Four equal wheels show the tens and upwards in a stroke counter, ten figures each, 3.5 mm tall or more. Datum: axis and the rim's left face, right positive. A 1.95 mm shaft rocks inside, dry. The hub runs between faces at −0.9 and +2.15 mm, which don't turn but can shift along the axis; a spring closes the whole stack with 0.07 N. At the right one lies a plate, up to 6.6 mm out, with a rivet head starting at +2.05. Beyond it a pinion, 4.95 mm off axis, has eight teeth (tip radius 3.05, 0.7 mm wide) from +2.35 to +3.1; its 90° must turn the wheel 36°. The plate's tail crosses the rim at +3.0. On the left a like pinion has four long teeth up to +0.5, then four lobes (tip radius 2.3, 0.7 wide) to +1.15. This wheel must turn it 90° between 9 and 0 and lock it otherwise. Housing bore: 9.1 mm radius. 400,000 a year.

A 90° turn of eight teeth is two teeth, and two teeth must make 36°, so the wheel gets 20. They stand inside the rim on the right, from 8.1 in to 7.1 mm radius, with tips 0.75 mm wide. The rim is 2.95 mm wide, which leaves 0.05 mm to the tail and 0.6 mm of mesh.

The left side has a 2.7 mm lug for the long teeth and a locking groove between 3.4 and 6.85 mm radius, opened at one place by a notch and a flat. A 0.8 mm web separates the two sides, and the rim's wall is also 0.8 mm.

At 400,000 a year it is an acetal moulding that opens along the axis. The melt enters on the end of a tooth, in a dimple 1 mm across and 0.5 mm deep, because a scar standing proud there would strike the tail. Both hub ends are only 2.8 mm across, to keep friction low.

CAD program (FreeCAD, mm):

```python
"""Number wheel."""

from math import cos, radians, sin, tan

import FreeCAD as App
import Part
from FreeCAD import Vector

FINE_PLAY = 0.05
GAP = 0.1  # on each side of a piece that moves
EDGE_R = 0.2
DIMPLE_D = 1  # sinks a gate's scar below a running face
SCAR_H = 0.5  # room for the scar of a pin gate
WHEEL_PITCH = 3.2
WHEEL_W = 2.95
WHEEL_R = 8.9
BORE_D, THRUST_D, WHEEL_HUB_D, RIM_R = 2, 2.8, 3.6, 8.1  # the hubs rub only on narrow ends, which keeps four carries at once light
CARRY_W, LOCK_W, WEB_T = 0.6, 0.6, 0.8  # from the left face: carry lug, locking groove, web
RING_TEETH = 20
PINION_X = (RIM_R + WHEEL_HUB_D / 2) / 2
RING_TIP_R, RING_TIP_W, FLANK = 7.1, 0.75, 32.5
LOBE_R = 2.3
LOCK_R, LOCK_INNER_R, NOTCH_W, LUG_W = 6.85, 3.4, 1, 2.7
RIVET_HEAD_H = 0.1
CARRIER_T = 0.15
CARRIER_Z = CARRY_W + LOCK_W + WEB_T + RIVET_HEAD_H + FINE_PLAY  # from the left face of the wheel that it lies in
HUB_END = CARRIER_Z + CARRIER_T - WHEEL_PITCH  # each hub reaches left to the next carrier


def polar(radius, angle):
    return radius * cos(radians(angle)), radius * sin(radians(angle))


WHEEL_GATE = polar(RIM_R, 180 / RING_TEETH)


def upright_edges(shape):
    return [e for e in shape.Edges if abs(e.tangentAt(e.FirstParameter).z) > 0.99]


def wheel_drum():
    """What this wheel shares with the units wheel: rim, web and hub, and on the left the carry lug and the locking groove, which a notch and a flat widen for the carry."""
    lug = Part.makeBox(WHEEL_R - RING_TIP_R, LUG_W, CARRY_W, Vector(-WHEEL_R, -LUG_W / 2, 0))
    room = Part.makeCylinder(RIM_R, CARRY_W).cut(lug)
    room = room.makeFillet(EDGE_R, [e for e in upright_edges(room) if e.CenterOfMass.x < 0])

    groove_h = CARRY_W + LOCK_W
    notch_l = PINION_X + LOBE_R + 2 * GAP
    notch = Part.makeBox(notch_l, NOTCH_W, groove_h, Vector(-notch_l, -NOTCH_W / 2, 0))
    notch = notch.makeFillet(EDGE_R, upright_edges(notch))
    flat_side = Part.makeBox(
        2 * LOCK_INNER_R, 2 * WHEEL_R, groove_h, Vector(LOBE_R + GAP - PINION_X, -WHEEL_R, 0)
    )
    core = Part.makeCylinder(LOCK_INNER_R, groove_h).common(flat_side)
    groove = Part.makeCylinder(LOCK_R, groove_h).fuse(notch).cut(core)

    chamfer = (WHEEL_HUB_D - THRUST_D) / 2
    hub_tip = Part.makeCone(THRUST_D / 2, WHEEL_HUB_D / 2, chamfer, Vector(0, 0, HUB_END))
    hub = Part.makeCylinder(
        WHEEL_HUB_D / 2, CARRIER_Z - HUB_END - chamfer, Vector(0, 0, HUB_END + chamfer)
    ).fuse(hub_tip)
    return Part.makeCylinder(WHEEL_R, WHEEL_W).cut(room).cut(groove).fuse(hub).removeSplitter()


# the ring of teeth
ring_z = CARRY_W + LOCK_W + WEB_T
depth = RIM_R - RING_TIP_R + GAP  # each tooth runs into the rim
root_w = RING_TIP_W + 2 * depth * tan(radians(FLANK))
tooth = Part.Face(Part.makePolygon([
    Vector(RING_TIP_R, -RING_TIP_W / 2, ring_z),
    Vector(RING_TIP_R + depth, -root_w / 2, ring_z),
    Vector(RING_TIP_R + depth, root_w / 2, ring_z),
    Vector(RING_TIP_R, RING_TIP_W / 2, ring_z),
    Vector(RING_TIP_R, -RING_TIP_W / 2, ring_z),
])).extrude(Vector(0, 0, WHEEL_W))
ring_room = Part.makeCylinder(RIM_R, WHEEL_W, Vector(0, 0, ring_z))
for i in range(RING_TEETH):
    ring_room = ring_room.cut(
        tooth.rotated(Vector(0, 0, 0), Vector(0, 0, 1), (i + 0.5) * 360 / RING_TEETH)
    )

bore = Part.makeCylinder(BORE_D / 2, WHEEL_W - HUB_END + 1, Vector(0, 0, HUB_END - 0.5))
dimple = Part.makeCylinder(DIMPLE_D / 2, SCAR_H, Vector(*WHEEL_GATE, WHEEL_W - SCAR_H))
wheel = (
    wheel_drum()
    .cut(ring_room)
    .fuse(Part.makeCylinder(THRUST_D / 2, CARRIER_Z))
    .cut(bore)
    .cut(dimple)
    .removeSplitter()
)

result = wheel
Part.show(result)
```
